- A bell's flat bronze tang stands in a slotted steel bar. This part carries the squeeze of a cross bolt past the bar's back cheek, straight on to the tang.
- Datum: the tang's back face. The cheek lies from 0.5 to 8 mm behind it and has a 22.5 mm hole.
- Bolt: M12, through the centre, tightened to about 25 kN. The tang's own hole is 12.5 mm.
- Under the bolt's head lies a washer of 13 mm bore, 24 mm outside diameter and 2.5 mm thickness. It must not touch the cheek.
- Rain can creep into the joint, and nobody will repaint it there.
- 60 a year.

If the washer reached the cheek first, the bolt would bend the cheek and leave the tang loose. The sleeve is therefore 9 mm long and holds the washer 1 mm off the steel.

The outside diameter is 22 mm, which leaves 0.25 mm all round in the hole and gives the bronze a wide seat. The bore is 12.5 mm, like the tang's. The ring between them has 257 mm² of area, so 25 kN presses on the tang with 97 MPa.

It is 304 stainless steel, since paint could not be renewed inside the joint. Bright bar already has the outside diameter, so the piece is only drilled, parted off and faced to length.

The model, in FreeCAD:

```python
"""Clamp sleeve."""

import FreeCAD as App
import Part
from FreeCAD import Vector

BOLT_HOLE = 12.5
SLEEVE_D = 22
SLEEVE_L = 9
bore = BOLT_HOLE
outside = SLEEVE_D
length = SLEEVE_L

sleeve = Part.makeCylinder(outside / 2, length)
result = sleeve.cut(Part.makeCylinder(bore / 2, length))

Part.show(result)
```
